- Covers the left side of an indoor robot's base; comes off for service.
- Datum: floor under the robot's middle; x rearward, y to the right, z up.
- Outer face at y -370, between corners of the base at x -292 and x 292. A shoulder begins above it at z 405.
- Chassis plate: z 62.5 to 68.5, edge at y -366.5. The wheel's opening in it reaches out to y -329.
- Five hooks carry the skirt. Each has a flat leg 40 mm wide and 20 mm high against its inner face: at x -200, 0 and 200 just under z 398, and at x -200 and 200 just above z 68.5.
- A bumper slides inside its front end. Between z 60 and 95 it comes back to x -278; higher up, its ribs reach farther.
- A scanner looks sideways through z 119 to 166, ahead of x -182.
- Knocks from trolleys and shoes.
- 60 a year.

A large plain face that comes off often should be light and have nothing to catch on. I use 1.5 mm DC01, laser-cut, folded once and powder coated after the hooks are spot-welded inside. No screw shows on the face.

The wall runs from z 60 to z 404 and stops 0.9 mm short of each corner, which leaves a seam of 1.7 mm to the cover round the rear corner. At the front the gap is wider: the bumper at rest ends at x -298, 7 mm ahead of the wall. A notch from the front edge back to x -182 continues the scanner's slot.

The lower edge is the one that gets kicked, so a 26 mm flange folds inward there. It passes 1 mm under the chassis plate and ends at y -344, 15 mm short of the wheel's opening. At the front it begins 26 mm behind the wall's end, at x -265. That is 13 mm behind the bumper's furthest point at that height. Ahead of the flange the wall's lower edge is cut at z 63, where the bend starts. Both ends of the flange lean in by 25 degrees.

The part in CadQuery (millimetres):

```python
"""Left skirt."""

import math
import cadquery as cq

HALF_WIDTH = 370
SIDE_X = 292
SKIRT_Z = 60
BELT_Z = 405
SLOT_X, SLOT_LOW, SLOT_HIGH = -182, 119, 166
SKIN = 1.5
SEAM = 0.9
LOW_FLANGE = 26
COVER_TOP = BELT_Z - 1  # the base's covers end a seam below the shoulder
BUMPER_TRAVEL = 20

BEND = 2 * SKIN  # outer radius; the inner radius is SKIN
MITRE = math.tan(math.radians(25))

x = SIDE_X - SEAM
bend_y, bend_z = -HALF_WIDTH + BEND, SKIRT_Z + BEND  # axis of the bend

# wall, down to the bend
corners = [(-x, bend_z), (x, bend_z), (x, COVER_TOP), (-x, COVER_TOP), (-x, SLOT_HIGH), (SLOT_X, SLOT_HIGH), (SLOT_X, SLOT_LOW), (-x, SLOT_LOW)]
wall = cq.Workplane("XZ", origin=(0, -HALF_WIDTH, 0)).polyline(corners).close().extrude(-SKIN)

# its flange begins behind the bumper's stroke
flange_start = -x + BUMPER_TRAVEL + 5
left, right = flange_start + BEND * MITRE, x - BEND * MITRE
flange = (
    cq.Workplane("XY", origin=(0, 0, SKIRT_Z))
    .polyline([
        (left, bend_y),
        (right, bend_y),
        (x - LOW_FLANGE * MITRE, -HALF_WIDTH + LOW_FLANGE),
        (flange_start + LOW_FLANGE * MITRE, -HALF_WIDTH + LOW_FLANGE),
    ])
    .close()
    .extrude(SKIN)
)

# bend between the wall and the flange
c = math.sqrt(0.5)
bend = (
    cq.Workplane("YZ", origin=(left, 0, 0))
    .moveTo(bend_y - BEND, bend_z)
    .threePointArc((bend_y - BEND * c, bend_z - BEND * c), (bend_y, bend_z - BEND))
    .lineTo(bend_y, bend_z - SKIN)
    .threePointArc((bend_y - SKIN * c, bend_z - SKIN * c), (bend_y - SKIN, bend_z))
    .close()
    .extrude(right - left)
)

result = wall.union(bend).union(flange)
```
